This removable cover shuts the left rear of a glass lifter's body, over a battery and valves that need air. 150 a year. Sizes run back from the front axle, out from the middle, up from the floor.

- Hood ends at 590; the right cover meets this one at the middle.
- Rear wall's back face: 1,200 at 256 high, 1,290 at 820.
- Inside shape: flat at 875 out to 145, falling to 820 at 328, then down to a rail at 255.
- In the middle, a 95 mm cylinder comes forward to 753; behind it stands a mast, 55 to each side.
- A bought edge trim clips round this cover's edge beside the cylinder, as far back as 1,130. It stands 3 mm proud of the edge.
- Five 8 mm levers: 1,000 to 1,224 back, 200 out. They pivot at 825 high and swing 15° in and out.
- M6 threads: at 607, heights 307, 518, 728; and at 1,165, 1,187, 1,209, 1,231, heights 287, 425, 563, 701.

One piece of 2 mm DC01 covers deck, slope and side, with two plain bends of about 17° and 73°. Everything else is cut in the flat by laser.

- **Middle:** the edge runs 1 mm from the middle plane as far back as 725, then steps out to 60. With the trim on, that clears the cylinder by 25 mm in front and 9.5 mm beside it. The bare edge behind the trim clears the mast by 5 mm.
- **Levers:** at the sheet, about 35 mm over their pivots, they move 9.5 mm each way. With their own radius they need 14 mm. One opening of 268 × 50 mm leaves about 10 mm each side.
- **Air:** 20 slots of 300 × 8 mm in the side open nearly 480 cm². They are low enough to keep fingers out.
- **Fixing:** seven 6.6 mm holes take the M6 screws, all in the upright side, where they can be reached standing.
- **Edges:** the front leaves a 4 mm seam to the hood, and the rear follows the leaning wall.

The model, in CadQuery:

```python
"""Left cover. x runs back from the front axle, y to the right from a line 105 left of the middle, and z up from the deck's inside, 875 above the floor."""

import math
import cadquery as cq

sin, cos, tan = (lambda a, f=f: f(math.radians(a)) for f in (math.sin, math.cos, math.tan))
SKIN = 2
BEND_K = 0.43
CLEAR = {3: 3.4, 4: 4.5, 5: 5.5, 6: 6.6, 8: 9, 10: 11, 12: 13.5, 16: 17.5, 20: 22}
BODY_HALF = 330
RAIL_TOP = 255
NOSE_X = -246
BULK_LEAN = 9
BULK_FOOT = 1190
BULK_T = 10
RIDGE = [(NOSE_X, 484), (-89, 640), (338, 875), (590, 875)]
DECK = RIDGE[-1][1]
RIDGE_HALF = 145
EAVES_DROP = 55
SEAM = 4
INSIDE_HALF = BODY_HALF - SKIN
EAVES_ANGLE = math.degrees(math.atan2(EAVES_DROP, INSIDE_HALF - RIDGE_HALF))
HOOP_X = RIDGE[-1][0] + SEAM / 2
POST_W = 60
SEAM_SCREWS, SEAM_EDGE, POST_SCREWS = (307, 518, 728), 15, (287, 425, 563, 701)
VENT_PITCH = 22
VENT_H = 8
REAR_VENTS = (675, 975, 302, 20)
RAM_SLOT = (725, 60)
LEVER_X = 1000
LEVER_PITCH = 56
LEVER_Y = -200


def bulk_x(z):
    """The front face of the bulkhead at that height."""
    return BULK_FOOT + (z - RAIL_TOP) * tan(BULK_LEAN)


def bulk_back(z):
    return bulk_x(z) + BULK_T / cos(BULK_LEAN)


def bend_radius(t):
    return 1.5 * t if t < 6 else 2 * t


def bend_half(t, angle):
    return math.radians(abs(angle)) * (bend_radius(t) + BEND_K * t) / 2


def past_bend(t, angle):
    """What a leg gains in the flat at one bend, measured from its sharp inside corner."""
    return bend_half(t, angle) - bend_radius(t) * tan(abs(angle) / 2)


def post_screws():
    return [(bulk_x(z) - POST_W / 2, z) for z in POST_SCREWS]


def vent_rows(vents):
    front, back, low, count = vents
    return back - front, [((front + back) / 2, low + k * VENT_PITCH) for k in range(count)]


front, back, low, shoulder = HOOP_X + SEAM / 2, bulk_back(DECK - EAVES_DROP), RAIL_TOP + 1, DECK - EAVES_DROP - 8
long, rows = vent_rows(REAR_VENTS)
middle = RIDGE_HALF - 40  # y is measured from a line on the deck

# The deck, the chamfer and the side, in section, with sharp corners
ridge_in = (middle - RIDGE_HALF, 0)
eaves_in = (middle - INSIDE_HALF, -EAVES_DROP)
ridge_out = (ridge_in[0] - SKIN * tan(EAVES_ANGLE / 2), SKIN)
eaves_out = (eaves_in[0] - SKIN, eaves_in[1] + SKIN * tan(45 - EAVES_ANGLE / 2))
sheet = (
    cq.Workplane("YZ", origin=(front, 0, 0))
    .polyline([
        (middle - 1, 0), ridge_in, eaves_in, (eaves_in[0], low - DECK),
        (eaves_out[0], low - DECK), eaves_out, ridge_out, (middle - 1, SKIN),
    ])
    .close()
    .extrude(back - front)
)


def corner_edges(*corners):
    """The edges along x at two corners (y, z) of the section."""
    a, b = (cq.selectors.NearestToPointSelector(((front + back) / 2, y, z)) for y, z in corners)
    return a + b


sheet = sheet.edges(corner_edges(ridge_in, eaves_in)).fillet(bend_radius(SKIN))
sheet = sheet.edges(corner_edges(ridge_out, eaves_out)).fillet(bend_radius(SKIN) + SKIN)

# The deck stops short beside the ram
ram_slot = (
    cq.Workplane("XY", origin=(RAM_SLOT[0], middle - RAM_SLOT[1], 0))
    .box(back - RAM_SLOT[0] + 10, RAM_SLOT[1], 3 * SKIN, centered=(False, False, True))
)

# The side: its leaning back edge, vents and screws
side = cq.Workplane("XZ", origin=(0, eaves_in[0] + 10, -DECK))
lean = side.polyline([(back, shoulder), (bulk_back(low), low), (back, low)]).close().extrude(20)
vents = side.pushPoints(rows).slot2D(long, VENT_H).extrude(20)
screws = (
    side.pushPoints(post_screws() + [(HOOP_X + SEAM_EDGE, z) for z in SEAM_SCREWS])
    .circle(CLEAR[6] / 2)
    .extrude(20)
)

# The levers come through the chamfer
down_slope = (-LEVER_Y - RIDGE_HALF) / cos(EAVES_ANGLE) - past_bend(SKIN, EAVES_ANGLE)
chamfer_plane = cq.Plane(
    origin=(
        LEVER_X + 2 * LEVER_PITCH,
        ridge_in[0] - down_slope * cos(EAVES_ANGLE),
        -down_slope * sin(EAVES_ANGLE),
    ),
    xDir=(1, 0, 0),
    normal=(0, -sin(EAVES_ANGLE), cos(EAVES_ANGLE)),
)
levers = (
    cq.Workplane(chamfer_plane)
    .placeSketch(cq.Sketch().rect(4 * LEVER_PITCH + 44, 50).vertices().fillet(12))
    .extrude(3 * SKIN, both=True)
)

result = sheet.cut(ram_slot).cut(lean).cut(vents).cut(screws).cut(levers)
```
